The rear bearing of a servo motor must not move along the shaft, because an optical disc behind it runs at a small gap. The bearing, 12 × 32 × 10 mm, sits in a pocket of the rear bracket that opens toward the rotor. This part holds it in.

Datum: shaft axis and the bearing's front face. The outer ring's flat face spans 27.6 to 31 mm diameter and stands 0.25 mm proud of the bracket. The inner ring, 18.4 mm across at its shoulder, turns at up to 6000 rpm. Three M3 screws come from behind, through the bracket, on a 39 mm circle at 30°, 150° and 270°; their tips end 3 mm in front of the datum. The part works inside a potted bore of 47 mm and goes on over a 16 mm shaft neck. The shaft may pull with 147 N. There is no access from the front once it is closed. Annual quantity: 60,000.

With no access from the front, the threads have to be in the plate itself. It is a flat ring of DC01 steel, blanked, then drilled and tapped in three places and plated.

Three millimetres of thickness give each M3 screw six turns of thread, with its tip just flush. The pull of 147 N is only 49 N a screw; the thickness is there for the thread and for stiffness. The plate bears on the bearing and not on the bracket, since the bearing stands 0.25 mm proud, so tightening always clamps the ring.

The bore of 25 mm covers the outer ring's whole face and stays 3.3 mm clear of the inner ring's shoulder. The outside of 45 mm leaves 1 mm a side in the potted bore, and 1.5 mm of metal outside each tapped hole.

The model, in FreeCAD:

```python
"""Bearing plate. z runs to the rear from the plate's front face; the face at z = 3 lies on the bearing, the brief's datum."""

import math
import FreeCAD as App
import Part
from FreeCAD import Vector

PLATE_D, PLATE_BORE, PLATE_T = 45, 25, 3  # clamps the rear bearing
PLATE_CIRCLE = 39
PLATE_ANGLE = 30


def polar(radius, angle):
    return radius * math.cos(math.radians(angle)), radius * math.sin(math.radians(angle))


def around(circle, count, start):
    return [polar(circle / 2, start + k * 360 / count) for k in range(count)]


PLATE_SCREWS = around(PLATE_CIRCLE, 3, PLATE_ANGLE)


def ring(outside, bore, height):
    body = Part.makeCylinder(outside / 2, height)
    return body.cut(Part.makeCylinder(bore / 2, height + 2, Vector(0, 0, -1)))


plate = ring(PLATE_D, PLATE_BORE, PLATE_T)
for x, y in PLATE_SCREWS:
    plate = plate.cut(Part.makeCylinder(1.5, PLATE_T + 2, Vector(x, y, -1)))

result = plate
Part.show(result)
```
